Under a drone's nose, four rubber dampers carry a camera gimbal. This part links the dampers to the gimbal's pan motor. Origin: the pan axis, y to the rear.

Dampers sit at x and y = ±27 and snap in by an 8 mm neck with a groove for 2 mm sheet. The motor, 40 mm across, hangs below on four M2.5 screws on a 25 mm circle, at 45 degrees to the axes. Its leads come up through the middle in a bush made for a 12 mm hole. A lug on the turning arm sweeps between 20.7 and 26 mm radius and has to meet a fixed pin straight ahead of the axis; the pin is a clinched standoff with a 4.2 mm shank. Pan torque peaks at 0.2 N m, and some 0.5 kg hangs here. A controller, 36 x 20 mm, is taped on top. 100 a year.

The groove asks for 2 mm sheet, and all interfaces lie in one plane, so this is a laser-cut plate in 6061-T6. Bending it or adding ribs would gain nothing: 0.5 kg is spread over four points only 54 mm apart.

The plate is 70 mm square with 8 mm corners, which leaves 4 mm outside the damper holes. In the middle is the 12 mm hole for the bush, and round it four 2.9 mm holes for the motor's screws.

The pin's 4.2 mm hole lies 23.5 mm ahead of the axis. That is outside the 20 mm radius of the motor and near the middle of the lug's path. At peak torque the lug presses on the pin with 0.2 / 0.0235 = 8.5 N, little for a clinched joint. The top stays flat for the controller's tape.

The part in CadQuery (millimetres):

```python
"""Damper plate."""

import math
import cadquery as cq

CLEAR = {2.2: 2.5, 2.5: 2.9, 3: 3.4, 4: 4.5, 5: 5.3}  # clearance holes by screw size
CLINCH_D = 4.2  # hole for M3 clinch nuts and standoffs
PAN_STOP_R = 23.5
PAN_MOTOR = (40, 18, 25, 19)
PLATE_PORT_D = 12
PAYLOAD_T = 2
DAMPER_GRID = 54
DAMPER_NECK_D = 8


def polar(r, angle):
    return r * math.cos(math.radians(angle)), r * math.sin(math.radians(angle))


def bolt_circle(d, count=4, first=45):
    return [polar(d / 2, first + 360 / count * k) for k in range(count)]


def corners(w, h):
    return [(sx * w / 2, sy * h / 2) for sx, sy in ((1, 1), (-1, 1), (-1, -1), (1, -1))]


plate = (
    cq.Workplane("XY")
    .rect(DAMPER_GRID + 16, DAMPER_GRID + 16)
    .extrude(PAYLOAD_T)
    .edges("|Z")
    .fillet(8)
)
holes = (
    cq.Workplane("XY")
    .pushPoints(corners(DAMPER_GRID, DAMPER_GRID))
    .circle(DAMPER_NECK_D / 2)
    .pushPoints(bolt_circle(PAN_MOTOR[2]))
    .circle(CLEAR[2.5] / 2)
    .pushPoints([(0, -PAN_STOP_R)])
    .circle(CLINCH_D / 2)
    .pushPoints([(0, 0)])
    .circle(PLATE_PORT_D / 2)
    .extrude(PAYLOAD_T)
)

result = plate.cut(holes)
```
